Design the foremost frame of a drone's round body. It stiffens the shell, ends the equipment tray and carries the balance weights.

All positions are from the body's axis.

- Shell: bonded round the frame; its bore is about 181 mm across here. On each side a joint strip 16 mm wide and 1.5 thick runs past inside the shell.
- Tray: 140 wide, 4 thick, underside 24 below the axis; its front end sits in the frame.
- Weights: a stack 64 × 34 in section and 76 long, 1.3 kg with its carrier, centred 48 below. It goes in from behind and stands forward of the frame. The carrier, 108 × 34, lies on the rear face with M4 screws 46 to each side.
- An airspeed tube, 4 mm, passes 55 to the right and 18 up.
- Load: 9 g in any direction.
- 60 a year.

Every neighbour asks for a hole or a slot in one flat disc, so I cut it by laser from 6 mm birch plywood. It is light and bonds well to the shell.

The rim follows the bore with a thin glue gap. Flats at left and right let the joint strips pass. A slot 140.4 × 4.3 mm takes the tray.

The weights go through a 68 × 38 mm window, 2 mm clear all round. The carrier is wider than the window and bears on the wood beside it. Its screws need threads that plywood can't give, so two 5.5 mm holes take pronged T-nuts from the front. At 9 g the stack's 115 N acts 38 mm ahead; over the carrier's half height of 17 mm that pulls about 130 N on each nut, under 1 MPa on the wood.

A 60 mm hole above and two of 30 mm beside it save mass; the right one passes the airspeed tube.

The model, in build123d:

```python
"""Nose frame. The balance weights pass through it from the battery bay."""

from build123d import *

PLY = 6
PLY_TRAY = 4
BODY_R = 102.5
SKIN = 2
TIP_X = -18
NOSE = [(TIP_X, 18), (-45, 37), (-105, 64), (-170, 81), (-235, 91), (-320, 99), (-430, BODY_R)]
NOSE_SLOPE = 39
NOSE_FRAME_X = -255
T_LAP = 1.5
TRAY_Z = -24
TRAY_W = 140
WEIGHT_PLATE = (64, 34)
WEIGHT_Z = -48
WEIGHT_BOLT_Y = 16
CARRIER_SCREW_Y = 46
NOSE_DUCT = (55, 18)
SIDES = (-1, 1)  # right, left
X = Vector(1, 0, 0)
CUT = Mode.SUBTRACT


def span(a, b, c, d):
    """A rectangle from a to b across and c to d up."""
    return Pos((a + b) / 2, (c + d) / 2) * Face.make_rect(abs(b - a), abs(d - c))


def discs(d, points):
    return [Pos(p) * Face(Wire.make_circle(d / 2)) for p in points]


def fair_curve(points, tangents):
    return Edge.make_spline([Vector(p) for p in points], tangents, scale=False)


NOSE_TANGENTS = [X.rotate(Axis.Z, 180 - NOSE_SLOPE), -X]


def hull_radius(x):
    line = fair_curve(NOSE, NOSE_TANGENTS)
    return min((line @ (k / 800) for k in range(801)), key=lambda p: abs(p.X - x)).Y if x > NOSE[-1][0] else BODY_R


NOSE_FRAME_R = round(hull_radius(NOSE_FRAME_X + PLY) - SKIN - 0.05, 1)
T_NUT_D = 5.5  # the barrel of an M4 T-nut
WEIGHT_BOLTS, CARRIER_SCREWS = ([(j * y, 0) for j in SIDES] for y in (WEIGHT_BOLT_Y, CARRIER_SCREW_Y))

flat = NOSE_FRAME_R - T_LAP - 0.6
with BuildPart() as part:
    with BuildSketch():
        Circle(NOSE_FRAME_R)
        add(span(-flat, flat, -BODY_R, BODY_R), mode=Mode.INTERSECT)
        add(span(-TRAY_W / 2 - 0.2, TRAY_W / 2 + 0.2, TRAY_Z, TRAY_Z + PLY_TRAY + 0.3), mode=CUT)
        add(discs(30, [(j * NOSE_DUCT[0], NOSE_DUCT[1]) for j in SIDES]) + discs(60, [(0, 35)]), mode=CUT)
        with Locations((0, WEIGHT_Z)):
            RectangleRounded(WEIGHT_PLATE[0] + 4, WEIGHT_PLATE[1] + 4, 4, mode=CUT)
            add(discs(T_NUT_D, CARRIER_SCREWS), mode=CUT)
    extrude(amount=PLY)

result = part.part
```
